An insulated telecom cabinet hangs on an outside wall, and this piece is its back, its sides and the two posts beside its door opening; 1,000 are needed a year, for rain and −40 to +40 °C. With x from the middle, y from the front and z from the underside, it closes round a floor and a ceiling plate of 756.8 × 531.8 mm, whose outer faces are 685 mm apart and whose sill and lintel reach x = ±321.9; the opening is 684 × 620 mm with 20 mm corners, centred at z = 342.5, and two 2.9 mm screws pass the left post at x = −363, z = 599 and 625. Four M10 wall studs, each up to 2 mm off, come at x = ±200, z = 83.5 and 601.5; the loaded cabinet weighs 2.1 kN and may hang on two of them while it is levelled. At each stud a 4 mm steel pad with a 16 mm hole is welded to the inside of this piece and to the floor or ceiling plate.

One sheet with four bends gives back, sides and posts, so the long vertical corners need no weld and can't leak. I take DC01 steel, 1.5 mm thick, laser cut, bent and powder coated after welding. The outside becomes 760 × 535 mm: the plates plus two walls and 0.1 mm at each seam.

The blank is about 1.94 m long. The posts are bent first and the back corners after them.

Each post is 38 mm wide beside the opening. At top and bottom it widens to x = 322, where the 20 mm corner ends, so its seam with sill or lintel falls on a straight edge.

The stud holes are 16 mm, which lets an M10 stud stand 3 mm off. Hanging on two studs, each hole's edge carries 1,050 N on 10 × 1.5 mm, or 70 MPa, which the sheet bears. The weight also tilts the cabinet and pulls at the upper studs; the pads lead that pull into the ceiling plate, as 1.5 mm sheet alone would bend. The two screw holes are 3.2 mm.

The part in FreeCAD (millimetres):

```python
"""Shell. Back, sides and front posts in one fold."""

import FreeCAD as App
import Part
from FreeCAD import Vector

T = 1.5  # every inside bend radius is one thickness
WIDTH, DEPTH, HEIGHT = 760, 535, 685
MID = HEIGHT / 2
OPEN_W, OPEN_H, OPEN_R = 684, 620, 20
POST_X = OPEN_W / 2 - OPEN_R  # where sill and lintel meet the posts
ANCHOR_X, ANCHOR_Z = 200, 259  # in straight reach through the door opening, between the 19-inch rails inside the cabinet
ANCHOR_HOLE = 16  # M10 studs may stand 3 off; the cabinet hangs on them while it is levelled
WALL_HOLES = [(x, MID + z) for x in (-ANCHOR_X, ANCHOR_X) for z in (-ANCHOR_Z, ANCHOR_Z)]
CONTACT_Z = 612
POST_SCREW_X, POST_SCREW_PITCH = -363, 26

X, Y, Z = Vector(1, 0, 0), Vector(0, 1, 0), Vector(0, 0, 1)


def fillet_along(box, axis, radius):
    """Box with its four edges parallel to the axis rounded."""
    edges = [e for e in box.Edges if abs(e.tangentAt(e.FirstParameter).dot(axis)) > 0.99]
    return box.makeFillet(radius, edges)


inside = fillet_along(
    Part.makeBox(WIDTH - 2 * T, DEPTH - 2 * T, HEIGHT, Vector(-WIDTH / 2 + T, T, 0)), Z, T
)
front_gap = Part.makeBox(2 * POST_X, T, HEIGHT, Vector(-POST_X, 0, 0))
opening = fillet_along(
    Part.makeBox(OPEN_W, T, OPEN_H, Vector(-OPEN_W / 2, 0, MID - OPEN_H / 2)), Y, OPEN_R
)
post_screws = [
    Part.makeCylinder(3.2 / 2, T, Vector(POST_SCREW_X, 0, CONTACT_Z + s * POST_SCREW_PITCH / 2), Y)
    for s in (-1, 1)
]
anchors = [Part.makeCylinder(ANCHOR_HOLE / 2, T, Vector(x, DEPTH - T, z), Y) for x, z in WALL_HOLES]

shell = fillet_along(Part.makeBox(WIDTH, DEPTH, HEIGHT, Vector(-WIDTH / 2, 0, 0)), Z, 2 * T)
for tool in [inside, front_gap, opening] + post_screws + anchors:
    shell = shell.cut(tool)

result = shell
Part.show(result)
```
